The left end of our steamer needs a cover. Behind it is an air space 34 mm wide beside the hot cavity, which has to breathe.

Coordinates are from the machine's lower front left corner: x right, y back, z up. The body is 379 mm deep and 155 mm high. The cavity's wall stands at x = 35 to 36, with its top edge at z = 153 between y = 5 and 374. The floor has an upright flange with its outer face at x = 1, 16 mm high, and M4 nuts behind it at y = 35 and 344, z = 9. A lift-off top cover begins at x = 38.

A service engineer removes this part with a screwdriver. No opening may be wider than 8 mm. Expect grease and wet cloths. 1,500 a year.

The cover has to close the side and the strip above the air space, so it is one sheet of 304, 1 mm thick, turret punched and folded over the top corner.

Its top edge carries a lip that drops behind the cavity's wall, from x = 36 to 37 and down to z = 147. The lip holds the whole upper edge, so two M4 screws at the foot are enough, and none shows on top. It stays 1 mm clear of the top cover. The lip stops 6 mm short of each end, inside the lowered part of the wall.

To let the air space breathe there are 24 slots, 60 x 6 mm: fifteen low down and nine near the top, so that warm air can leave above and cool air enter below. Together they open 24 × 60 × 6 = 8,640 mm². All are one size, so one punch makes them, and 6 mm stays under the 8 mm limit.

The model, in FreeCAD:

```python
"""End cover."""

import math

import FreeCAD as App
import Part
from FreeCAD import Vector

D = 379
H = 155
T = 1
LEFT = 36
CY = D / 2
LAP = 15
CLEAR4 = 4.5  # clearance hole, M4
SLOT_L, SLOT_W, SLOT_PITCH, BANK_PITCH, SLOT_Z = 60, 6, 12.5, 70.5, 51  # air slots
END_SCREWS = [(35, 9), (D - 35, 9)]  # y, z
C45 = math.cos(math.radians(45))


def slots(z, banks, rows):
    return [
        Part.makeBox(
            4 * T,
            SLOT_L,
            SLOT_W,
            Vector(
                -2 * T,
                CY + (i - (banks - 1) / 2) * BANK_PITCH - SLOT_L / 2,
                z + (j - (rows - 1) / 2) * SLOT_PITCH - SLOT_W / 2,
            ),
        )
        for i in range(banks)
        for j in range(rows)
    ]


def bend(start, center, r, side, end):
    """Quarter arc over the top of center, side -1 towards -x, 1 towards +x."""
    mid = center + Vector(side * r * C45, 0, r * C45)
    return Part.Arc(start, mid, end).toShape()


c = Vector(2 * T, 0, H - 2 * T)
profile = Part.Wire([
    Part.makePolygon([
        Vector(T, 0, H - 2 * T),
        Vector(T, 0, 0),
        Vector(0, 0, 0),
        Vector(0, 0, H - 2 * T),
    ]),
    bend(Vector(0, 0, H - 2 * T), c, 2 * T, -1, Vector(2 * T, 0, H)),
    Part.makePolygon([
        Vector(2 * T, 0, H),
        Vector(LEFT - T, 0, H),
        Vector(LEFT - T, 0, H - T),
        Vector(2 * T, 0, H - T),
    ]),
    bend(Vector(2 * T, 0, H - T), c, T, -1, Vector(T, 0, H - 2 * T)),
])
cover = Part.Face(profile).extrude(Vector(0, D, 0))

# hooks over the left wall
c = Vector(LEFT - T, 6, H - 2 * T)
profile = Part.Wire([
    Part.makePolygon([
        Vector(LEFT - T, 6, H - T),
        Vector(LEFT - LAP, 6, H - T),
        Vector(LEFT - LAP, 6, H),
        Vector(LEFT - T, 6, H),
    ]),
    bend(Vector(LEFT - T, 6, H), c, 2 * T, 1, Vector(LEFT + T, 6, H - 2 * T)),
    Part.makePolygon([
        Vector(LEFT + T, 6, H - 2 * T),
        Vector(LEFT + T, 6, H - 8),
        Vector(LEFT, 6, H - 8),
        Vector(LEFT, 6, H - 2 * T),
    ]),
    bend(Vector(LEFT, 6, H - 2 * T), c, T, 1, Vector(LEFT - T, 6, H - T)),
])
hook = Part.Face(profile).extrude(Vector(0, D - 12, 0))

screw_holes = [
    Part.makeCylinder(CLEAR4 / 2, 4 * T, Vector(-2 * T, y, z), Vector(1, 0, 0))
    for y, z in END_SCREWS
]

result = (
    cover.fuse(hook)
    .removeSplitter()
    .cut(slots(SLOT_Z, 3, 5) + slots(H - 30, 3, 3) + screw_holes)
)
Part.show(result)
```
